Guards a belt pulley beside a robot's wheel and holds the encoder that reads its shaft. Datum: the shaft's axis in the side plate's face; x into the plate, y toward the robot's middle, z up.

- Pulley and belt: 20.2 mm radius over the belt, from x −4.5 to −15.5. A 16 mm boss reaches x −21.5. The belt runs off toward y 75, z 103.
- Plate: 8 mm thick, ends at y −22. M3 threads at (y 15.3, z 21) in its face, and in its end at z 11, mid-thickness.
- Encoder: 23 mm across, two M3 screws at y ±14.5, its seat at x −22.5.
- Goes on after the belt is tight.
- Loads: knocks and spray only.
- 40 a year in this hand.

Here a guard, a bracket and a spacer meet in one awkward shape, with hardly any load. Printed PA12 makes it in one piece, without a tool.

The encoder's wall is a 4 mm disc from x −18.5 to −22.5, in front of the pulley, with an 18 mm hole that clears the boss by 1 mm. Heat-set inserts take the encoder's screws, since nylon threads would wear when it is changed.

An arm leads from the disc to an 8 mm post, 22.5 mm long, that stands on the plate inside the belt's loop. There it reaches the plate's face without crossing the belt. A block covers the pulley's outer upper side, and a 3 mm tab from it grips the plate's end with the second screw, so the housing cannot turn about its post. The room inside has 21.5 mm radius, 1.3 mm more than the belt.

CAD program (CadQuery, mm):

```python
"""Encoder housing A."""

import math
import cadquery as cq

BALL_R = 60
WHEEL_Y = 95  # half the wheelbase
CLEAR = {2.5: 2.9, 3: 3.4, 4: 4.5, 5: 5.5}
PLATE_T = 8
BOSS_D = 16
BELT_PITCH = 5
PITCH_LINE = 0.57
MOTOR_TEETH = 18
MOTOR_Y = 20
AXLE_TEETH = {"Drive": 30, "Magnet": 24}
BELT_LENGTH = {"Drive": 325, "Magnet": 360}
PULLEY_R = {z: round(z * BELT_PITCH / math.tau - PITCH_LINE, 2) for z in (MOTOR_TEETH, *AXLE_TEETH.values())}
BELT_RUN = {kind: BELT_LENGTH[kind] - BELT_PITCH * (MOTOR_TEETH + z) / 2 for kind, z in AXLE_TEETH.items()}
CENTRES = {kind: (run + math.sqrt(run ** 2 - 8 * (PULLEY_R[AXLE_TEETH[kind]] - PULLEY_R[MOTOR_TEETH]) ** 2)) / 4 for kind, run in BELT_RUN.items()}
MOTOR_Z = {kind: round(BALL_R + math.sqrt(centres ** 2 - (WHEEL_Y - MOTOR_Y) ** 2), 2) for kind, centres in CENTRES.items()}
PLATE_NOSE = 22
GUARD_X, GUARD_Y, GUARD_Z, GUARD_ROOM = (-20.5, 8), (-25, -8), (4, 23), 21.5  # from the axle, at the inner plate's face
GUARD_WALL, GUARD_WALL_R, GUARD_POST, GUARD_SCREW_Z = (-22.5, -18.5), 18.5, 26, 11
GUARD_RISE = math.degrees(math.atan2(MOTOR_Z["Magnet"] - BALL_R, WHEEL_Y - MOTOR_Y))  # its post stands inside the belt
ENCODER_EARS = 14.5


def polar(r, degrees):
    return r * math.cos(math.radians(degrees)), r * math.sin(math.radians(degrees))


def make_encoder_housing_a():
    """Guards the pitch pulley and carries the encoder. Origin: on the axle, in the inner plate's inboard face."""
    body = (
        cq.Workplane("XY", origin=(GUARD_X[0], GUARD_Y[0], GUARD_Z[0]))
        .box(*(b - a for a, b in (GUARD_X, GUARD_Y, GUARD_Z)), centered=False)
        .edges()
        .fillet(1.2)
    )
    # the plate's nose
    nose = cq.Workplane("XY", origin=(0, -PLATE_NOSE, -30)).box(20, 30, 60, centered=False)
    # room for pulley and belt
    room = (
        cq.Workplane("YZ")
        .pushPoints([polar(GUARD_POST, GUARD_RISE)])
        .slot2D(2 * GUARD_POST + 2 * GUARD_ROOM, 2 * GUARD_ROOM, GUARD_RISE)
        .extrude(GUARD_WALL[1])
    )
    body = body.cut(nose).cut(room)

    wall_plane = cq.Workplane("YZ", origin=(GUARD_WALL[0], 0, 0))
    wall_t = GUARD_WALL[1] - GUARD_WALL[0]
    arm = (
        wall_plane.pushPoints([polar(GUARD_POST / 2, GUARD_RISE)])
        .slot2D(GUARD_POST + 10, 10, GUARD_RISE)
        .extrude(wall_t)
    )
    wall = (
        wall_plane.circle(GUARD_WALL_R)
        .extrude(wall_t)
        .union(arm)
        .cut(wall_plane.circle(BOSS_D / 2 + 1).extrude(wall_t))
    )

    post_plane = cq.Workplane("YZ", origin=(0, *polar(GUARD_POST, GUARD_RISE)))
    body = (
        body.union(wall)
        .union(post_plane.circle(4).extrude(GUARD_WALL[0]))
        .cut(post_plane.circle(CLEAR[3] / 2).extrude(GUARD_WALL[0]))
    )

    # for an M3 heat-set insert
    inserts = wall_plane.pushPoints([(-ENCODER_EARS, 0), (ENCODER_EARS, 0)]).circle(2).extrude(4)
    screw = (
        cq.Workplane("XZ", origin=(PLATE_T / 2, GUARD_Y[0], GUARD_SCREW_Z))
        .circle(CLEAR[3] / 2)
        .extrude(-5)
    )
    # the shallow panel in its face
    panel = (
        cq.Workplane("XZ", origin=(-7, GUARD_Y[0], 16))
        .rect(14, 9)
        .extrude(-0.8)
        .edges("|Y")
        .fillet(1)
    )
    return body.cut(inserts).cut(screw).cut(panel)


result = make_encoder_housing_a()
```
